The rotor of a spin rinse dryer is taken out through the door for service. This part stays on the motor's shaft, and the rotor is screwed to it.

- Shaft end: 20 mm across and 17.5 mm long from its shoulder, with a 6 x 6 x 14 mm key that stands 3.5 mm deep in the shaft. An M8 screw with a 24 mm washer goes into its end.
- The bowl's back is 2 mm behind the shoulder.
- Rotor: a flat plate 7.94 mm thick with a 36 mm bore and two 6.6 mm holes, 62 mm apart. Seen from the door, the line through the holes is turned 54° anticlockwise from the key. M6 x 20 screws on 2.2 mm lock washers enter from the door side.
- Speed 2,600 rpm; peak torque 4.2 N m.
- If the rotor is run empty, 290 N of unbalance acts 108 mm ahead of its seat.
- DI water, warm nitrogen and traces of acid reach it.
- 150 a year.

The rotor overhangs, so tipping loads the joint far more than torque does: 290 N x 0.108 m = 31 N m.

- **Flange, 90 mm across:** the rotor levers on the rim. Tipping in the line of the two screws is worst: the far one holds up to 31 / (0.045 + 0.031) = 408 N. That is easy for M6.
- **Flange thickness, 12 mm:** the rotor's screws find 9.9 mm of thread and still end 2.1 mm short of the rear face, so they cannot reach the bowl's back.
- **Pilot:** 35.96 mm across and 6 mm high, it centres the rotor and stays below the surface of its plate.
- **Length:** 18 mm in all, 0.5 mm more than the shaft's end, so the M8 screw clamps this part against the shoulder.

It is turned from 316L. Bore, pilot and seat are cut in one chucking, because any offset between them becomes unbalance at 2,600 rpm. The keyway is broached.

CAD program (build123d, mm):

```python
"""Drive plate."""

import math
from build123d import *

Z = Vector(0, 0, 1)
HUB_T = 12
HUB_PLATE_D = 90
PILOT_D = 36
PILOT_H = 6
STUB_D = 20
DRIVE_KEY = (6, 14, 3.5)
UPRIGHT = 126  # degrees clockwise from the key to one of the rotor's screws, seen from the door; the other is 54 anticlockwise
ROTOR_BOLT_R = 31
LOW = (Align.CENTER, Align.CENTER, Align.MIN)
CORNER = (Align.MIN,) * 3


def aim(at, way, x=None):
    return Plane(origin=at, x_dir=x, z_dir=way).location


def polar(r, angle):
    return r * math.cos(math.radians(angle)), r * math.sin(math.radians(angle))


def circle_of(r, count, start=0):
    return [polar(r, start + 360 * k / count) for k in range(count)]


def at_z(z, points):
    return [(x, y, z) for x, y in points]


def drill(d, depth, mouths, way=-Z):
    with Locations(*[aim(p, way) for p in mouths]):
        Cylinder(d / 2, depth, align=LOW, mode=Mode.SUBTRACT)


def lead_in(d, wide, mouths, way=-Z, angle=45):
    """Chamfers the mouths of bores, at that angle to the axis."""
    with Locations(*[aim(p, way) for p in mouths]):
        Cone(d / 2 + wide, d / 2, wide / math.tan(math.radians(angle)), align=LOW, mode=Mode.SUBTRACT)


def block(x0, x1, y0, y1, z0, z1, mode=Mode.ADD):
    with Locations((x0, y0, z0)):
        Box(x1 - x0, y1 - y0, z1 - z0, align=CORNER, mode=mode)


def outline(points, plane=Plane.XY):
    """A closed outline; a third number rounds that corner."""
    flat = [p[:2] for p in points]
    clockwise = sum(a[0] * b[1] - b[0] * a[1] for a, b in zip(flat, flat[1:] + flat[:1])) < 0
    with BuildSketch(plane) as sketch:
        Polygon(*(flat[::-1] if clockwise else flat), align=None)
        for p in points:
            if len(p) > 2 and p[2]:
                fillet(sketch.vertices().sort_by_distance((p[0], p[1], 0))[0], p[2])
    return sketch.sketch


def turn(*points, mode=Mode.ADD):
    """Revolves an outline of radii and heights about z."""
    revolve(outline(list(points), Plane.XZ), Axis.Z, mode=mode)


def steps(start, *lands):
    """The outline of a solid stepped round: each land is its diameter and the height where it ends."""
    points = [(0, start)]
    for d, end in lands:
        points += [(d / 2, points[-1][1]), (d / 2, end)]
    return points + [(0, points[-1][1])]


def keyway_depth(key, d):
    """From the axis to the keyway's floor in the hub."""
    wide, long, deep = key
    return d / 2 + wide - deep + 0.3


def keyway(key, d, z0, z1):
    block(0, keyway_depth(key, d), -key[0] / 2, key[0] / 2, z0, z1, Mode.SUBTRACT)


with BuildPart() as part:
    turn(*steps(0, (HUB_PLATE_D, HUB_T), (PILOT_D - 0.04, HUB_T + PILOT_H)))
    chamfer(part.edges().group_by(Axis.Z)[-1], 1)
    drill(STUB_D, HUB_T + PILOT_H, [(0, 0, 0)], Z)
    lead_in(STUB_D, 0.5, [(0, 0, 0)], Z)
    keyway(DRIVE_KEY, STUB_D, 0, HUB_T + PILOT_H)
    drill(6, HUB_T, at_z(HUB_T, circle_of(ROTOR_BOLT_R, 2, -UPRIGHT)))

result = part.part
```
